This frame rises 68 mm with a 16 kN load on a turntable and hands it to four lever points; its datum is the turntable's axis and the bearing's seat. The bearing has a 354 mm bore, a 416 mm ball race and twelve M8 screws on a 384 mm circle, its gearmotor (50 mm pilot, four M6 on 72 mm) hangs 291 mm from the axis, 30° behind the left-hand direction, and a camera well needs a 195 × 137 mm opening. At 135 mm to each side, the front 20 mm pins lie 161 mm ahead and 130 mm down, between arms 25 mm apart, and the rear ones 162 mm behind and 60 mm down, through links 20 mm wide that swing freely lengthwise; each pin bears 4 kN, braking adds 2.9 kN on the front pair, and 800 frames are needed a year, for indoor use. The front pins turn in 23 mm bushes with 1.5 mm flanges, pressed into the frame; each rear pin has a 44 mm flange, held to the frame by two M5 screws on a 31 mm circle. Two 8 mm dowels stand on the bearing's screw circle, in line with the gearmotor. The well's flange, 234 × 152 × 2.5 mm, lies flush with the seat on four M4 screws, two more M4 screws hold a guard round the pinion, and the turntable's zero switch, M12 × 1, stands 234 mm to the right of the axis.

The four pins lie 210 mm from the axis and the ball race 208 mm, so the load passes almost straight down and the middle can be thin and open.

Legs, forks, bearing seat and motor seat must keep their places to each other, which favours one casting. Sand-cast A356 suits 800 a year. It is milled from both sides, bored in a jig and powder coated.

A 12 mm web carries a ring rib about 26 mm wide and 22 mm deep below it. The rib stiffens the seat and gives the M8 screws 21 mm of thread, which the web alone could not. Two dowel holes fix the bearing, and with it the distance between the gears.

The front legs are single, 21 mm wide between their arms. They take the braking force, so they widen toward the web. The rear lugs are forks round the links. An ear reaches out to the gearmotor.

The model, in CadQuery:

```python
"""Lift frame, lowered.

The origin is on the floor under the turntable's axis, 234 mm below the bearing's seat. z points up, the front is -y and the left is +x.
"""

import math
import cadquery as cq


def sin(a):
    return math.sin(math.radians(a))


def cos(a):
    return math.cos(math.radians(a))


def tan(a):
    return math.tan(math.radians(a))


def polar(r, a, about=(0, 0)):
    return about[0] + r * cos(a), about[1] + r * sin(a)


def ring_of(r, count, start=0, about=(0, 0)):
    return [polar(r, start + 360 * k / count, about) for k in range(count)]


def both(points):
    """The points and their mirror images across the centre line."""
    return [(s * p[0], *p[1:]) for s in (1, -1) for p in points]


def turned_by(point, angle, about):
    u, v = point[0] - about[0], point[1] - about[1]
    return about[0] + u * cos(angle) - v * sin(angle), about[1] + u * sin(angle) + v * cos(angle)


def heading(a, b):
    return math.degrees(math.atan2(b[1] - a[1], b[0] - a[0]))


WELL_X = 93
WELL_Y = 64
WELL_WALL = 2.5
WELL_FLANGE = 24
WELL_SCREWS = both([(108, -40), (108, 40)])
MODULE = 3
RING_TEETH = 176
PINION_TEETH = 18
RING_PCD = 384
FRAME_Z, FRAME_T, FRAME_R, FRAME_RIB_Z = 234, 12, 208, 200
PINION_ANGLE = 30
PINION_XY = polar(MODULE * (RING_TEETH + PINION_TEETH) / 2, PINION_ANGLE)
RING_SCREWS, RING_DOWELS = ring_of(RING_PCD / 2, 12, 15), ring_of(RING_PCD / 2, 2, PINION_ANGLE)  # the dowels fix the gears' centres
TURN_PCD, TURN_PILOT = 72, 50
TURN_SCREWS = ring_of(TURN_PCD / 2, 4, 45, PINION_XY)
GUARD_HOLES = [(27, 27), (27, -27)]  # from the pinion's middle, along and across the line of centres
GUARD_SCREWS = [turned_by((PINION_XY[0] + u, PINION_XY[1] + v), PINION_ANGLE, PINION_XY) for u, v in GUARD_HOLES]
ZERO_SWITCH = (-234, 0)
PIN_D, BUSH_D, BUSH_FLANGE, EYE_W, EYE_R, ARM_T, LEAD_IN = 20, 23, 1.5, 20, 22, 12, 0.5
END_PLAY = 0.5
FORK_PLAY = 1
FORK_GAP = EYE_W + 2 * (BUSH_FLANGE + FORK_PLAY)
FORK_W, LEG_W = FORK_GAP + 2 * ARM_T, FORK_GAP - 2 * (BUSH_FLANGE + END_PLAY)
PIN_FLANGE_D = 2 * EYE_R
PIN_PCD = 31
STROKE = 68
LIFT_ARM = 90
LINK_L = 70
SWING = math.degrees(math.asin(STROKE / 2 / LIFT_ARM))  # each way from level
PIVOTS = [(-78, 138), (245, 138)]
TIPS = [polar(LIFT_ARM, 180 + SWING, p) for p in PIVOTS]
LINK_TOP = (TIPS[1][0], TIPS[1][1] + LINK_L)
ARM_X = 135
DRAFT = 1.5
STOCK = 2.5
CAST_FILLET = 3.5
PITCH = {3: 0.5, 4: 0.7, 5: 0.8, 6: 1, 8: 1.25, 10: 1.5, 12: 1.75}
CORE = {3: 2.5, 4: 3.3, 5: 4.2, 6: 5, 8: 6.8, 10: 8.5, 12: 10.2}
CLEAR = {3: 3.4, 4: 4.5, 5: 5.5, 6: 6.6, 8: 9, 10: 11, 12: 13.5}
DRILL_POINT = 140
DOWEL_HOLE = 7.97
DOWEL_SET = 12


def level(z):
    return cq.Workplane("XY", origin=(0, 0, z))


def across(x):
    """The plane square to the pins at x; its sketches are in y and z."""
    return cq.Workplane("YZ", origin=(x, 0, 0))


def discs(d, *points):
    return level(0).pushPoints(points or [(0, 0)]).circle(d / 2)


def strap(plane, a, ra, b, rb):
    """Two round ends joined by their tangents."""
    way, lean = heading(a, b), math.degrees(math.acos((ra - rb) / math.dist(a, b)))
    return (
        plane.moveTo(*polar(ra, way + lean, a))
        .threePointArc(polar(ra, way + 180, a), polar(ra, way - lean, a))
        .lineTo(*polar(rb, way - lean, b))
        .threePointArc(polar(rb, way, b), polar(rb, way + lean, b))
        .close()
    )


def revolved(profile):
    """A profile of (radius, z) turned about the z axis."""
    return cq.Workplane("XZ").polyline(profile).close().revolve(360, (0, 0, 0), (0, 1, 0))


def drill_depth(d, depth):
    return depth + math.ceil(2 * PITCH[d])


def tapped(d, depth):
    """A blind tapped hole that runs down from z = 0."""
    core, end = CORE[d] / 2, drill_depth(d, depth)
    return revolved([(0, 0), (d / 2, 0), (d / 2, -depth), (core, -depth), (core, -end), (0, -end - core / tan(DRILL_POINT / 2))])


def drilled(d, depth, point=118):
    return revolved([(0, 0), (d / 2, 0), (d / 2, -depth), (0, -depth - d / 2 / tan(point / 2))])


def bore(d, length, mouth, both_ends=True):
    """A through hole that runs along -x from its mouth, with a lead-in there, or at each end."""
    r = d / 2
    far = [(LEAD_IN - length, r), (-length, r + LEAD_IN)] if both_ends else [(-length, r)]
    profile = [(0, 0), (0, r + LEAD_IN), (-LEAD_IN, r), *far, (-length, 0)]
    return cq.Workplane("XY", origin=mouth).polyline(profile).close().revolve(360, (0, 0, 0), (1, 0, 0))


def placed(shape, z, points):
    tool = shape.val()
    return level(z).pushPoints(points).eachpoint(lambda loc: tool.moved(loc), True)


def stand(sketch, top, base):
    """A drafted rib, pad or boss that hangs from its base; the sketch is its foot."""
    return sketch.extrude(base - top, taper=DRAFT).mirror("XY").translate((0, 0, base))


def lug(width, centre, r, foot, base, flat=4):
    """A lug about a pin along x, with draft from its base; the width holds at its tip, whose round has a flat for the riser."""
    height = base - centre[1] + r
    spread = height * tan(DRAFT)
    block = stand(level(0).center(ARM_X, centre[0]).rect(width + 2 * spread, 2 * (foot + 10)), base - height, base)
    side = strap(across(ARM_X - width / 2 - 20), (centre[0], base), foot, centre, r + flat).extrude(width + 40)
    return block.intersect(side)


def pocket(centre, size, radius, z, depth):
    """The room that a cutter sweeps from z, up or down."""
    return cq.Workplane("XY", origin=(*centre, z)).rect(*size).extrude(depth).edges("|Z").fillet(radius)


FRAME_UNDER = FRAME_Z - FRAME_T
FRAME_CLAMPS, CLAMP_SINK_D, CLAMP_SINK = both([(110, -110), (110, 110)]), 16, 5  # sunk holes for the screws of the machining fixture
FRAME_TAPS = [(8, 21, FRAME_Z, RING_SCREWS), (4, 9, FRAME_Z - WELL_WALL, WELL_SCREWS), (4, 7.5, FRAME_Z, GUARD_SCREWS)]


def frame_plan():
    lobe_y0, lobe_y1 = 100, FRAME_R - 2
    lobes = (
        level(0)
        .rarray(2 * ARM_X, lobe_y0 + lobe_y1, 2, 2)
        .rect(72, lobe_y1 - lobe_y0)
        .extrude(-FRAME_T)
        .edges("|Z")
        .fillet(8)
    )
    plan = (
        discs(2 * FRAME_R)
        .extrude(-FRAME_T)
        .union(lobes)
        .union(strap(level(0), polar(FRAME_R - 50, PINION_ANGLE), 52, PINION_XY, 48).extrude(-FRAME_T))
        .union(strap(level(0), (-FRAME_R + 30, 0), 30, ZERO_SWITCH, 16).extrude(-FRAME_T))
        .faces(">Z")
        .val()
    )

    def is_corner(v):
        on_rim = abs(math.hypot(v.X, v.Y) - FRAME_R) < 0.01 and abs(v.Y) > 1
        lobe_to_ear = abs(v.X - ARM_X - 36) < 0.01 and 0 < v.Y < lobe_y1 - 16
        return on_rim or lobe_to_ear

    return level(0).add(plan.fillet2D(5, [v for v in plan.Vertices() if is_corner(v)]))


def frame_casting():
    root = FRAME_UNDER + 2
    basin = (
        level(FRAME_RIB_Z - 1)
        .circle(FRAME_R - 29)
        .extrude(FRAME_UNDER - FRAME_RIB_Z + 1, taper=DRAFT)
        .faces(">Z")
        .edges()
        .fillet(CAST_FILLET)
    )
    casting = (
        stand(frame_plan(), FRAME_UNDER, FRAME_Z + STOCK)
        .union(stand(discs(2 * FRAME_R - 6), FRAME_RIB_Z, root))
        .cut(basin)
        .union(stand(discs(16, *WELL_SCREWS), FRAME_UNDER - 8, root))
        .union(stand(discs(90, PINION_XY), FRAME_UNDER - STOCK, root))
        .union(stand(discs(26, ZERO_SWITCH), FRAME_UNDER - STOCK, root))
    )
    for feature in (
        lug(LEG_W + 2 * STOCK, TIPS[0], EYE_R, 40, root),
        lug(FORK_W + 2 * STOCK, LINK_TOP, EYE_R, 32, root),
        stand(strap(level(0), (150, 118), 11, (150, 140), 11), FRAME_RIB_Z + 1, root),
    ):
        casting = casting.union(feature).union(feature.mirror("YZ"))
    well = cq.Sketch().rect(2 * (WELL_X + 5), 2 * (WELL_Y + 5)).vertices().fillet(8)
    return casting.cut(level(FRAME_UNDER - 10).placeSketch(well).extrude(FRAME_T + STOCK + 11, taper=DRAFT))


def frame_top_cuts():
    x0, x1 = ZERO_SWITCH[0] - 22, PINION_XY[0] + 54
    return [
        pocket(((x0 + x1) / 2, 0), (x1 - x0, 2 * (FRAME_R + 6)), 12, FRAME_Z, 160),  # bearing seat
        pocket((0, 0), (2 * (WELL_X + WELL_FLANGE + 0.5), 2 * (WELL_Y + 12.5)), 12, FRAME_Z - WELL_WALL, 160),  # well rebate
        pocket((0, -FRAME_R - 8.5), (90, 22), 10.5, FRAME_UNDER - 1, 160),  # gate
        level(FRAME_UNDER - STOCK - 0.5).pushPoints([PINION_XY]).circle(TURN_PILOT / 2).extrude(160),  # reducer pilot
        level(FRAME_Z - 6).pushPoints(TURN_SCREWS).circle(11 / 2).extrude(160),  # counterbores
    ]


def frame_under_cuts():
    """The cuts from below that lie on the centre line or on one side only."""
    return [
        level(FRAME_UNDER).pushPoints([PINION_XY]).circle(94 / 2).extrude(-160),  # reducer seat
        level(FRAME_UNDER).pushPoints([ZERO_SWITCH]).circle(30 / 2).extrude(-160),  # switch seat
    ]


def frame_side_cuts():
    """The cuts and holes of the left leg and fork."""
    cuts = [pocket((ARM_X, LINK_TOP[0]), (FORK_GAP, 84), 10.5, FRAME_RIB_Z - 1, -160)]  # link fork
    for w in (1, -1):
        cuts += [
            pocket((ARM_X + w * (LEG_W / 2 + 11), TIPS[0][0]), (22, 88), 10.5, TIPS[0][1] + 54, -160),  # leg side
            pocket((ARM_X + w * (FORK_W / 2 + 11), LINK_TOP[0]), (22, 84), 10.5, LINK_TOP[1] + PIN_FLANGE_D / 2 + 1, -160),  # link fork side
        ]
    face = ARM_X + FORK_W / 2
    return cuts + [
        bore(BUSH_D, LEG_W, (ARM_X + LEG_W / 2, *TIPS[0])),
        bore(PIN_D, FORK_W + 2 * STOCK, (face, *LINK_TOP), both_ends=False),
        across(face).pushPoints(ring_of(PIN_PCD / 2, 2, 0, LINK_TOP)).circle(5 / 2).extrude(-ARM_T),  # threads for the pin's flange
    ]


frame = frame_casting()
for tool in frame_top_cuts() + frame_under_cuts():
    frame = frame.cut(tool)
for tool in frame_side_cuts():
    frame = frame.cut(tool).cut(tool.mirror("YZ"))
for d, depth, z, points in FRAME_TAPS:
    frame = frame.cut(placed(tapped(d, depth), z, points))

frame = (
    frame.cut(level(FRAME_Z).pushPoints(TURN_SCREWS + FRAME_CLAMPS).circle(CLEAR[6] / 2).extrude(-FRAME_T))
    .cut(level(FRAME_Z).pushPoints([ZERO_SWITCH]).circle(12 / 2).extrude(-FRAME_T))  # the switch's hole is M12 x 1
    .cut(placed(drilled(CLAMP_SINK_D, CLAMP_SINK), FRAME_Z, FRAME_CLAMPS))
    .cut(placed(drilled(DOWEL_HOLE, DOWEL_SET + 1, DRILL_POINT), FRAME_Z, RING_DOWELS))
)

result = frame
```
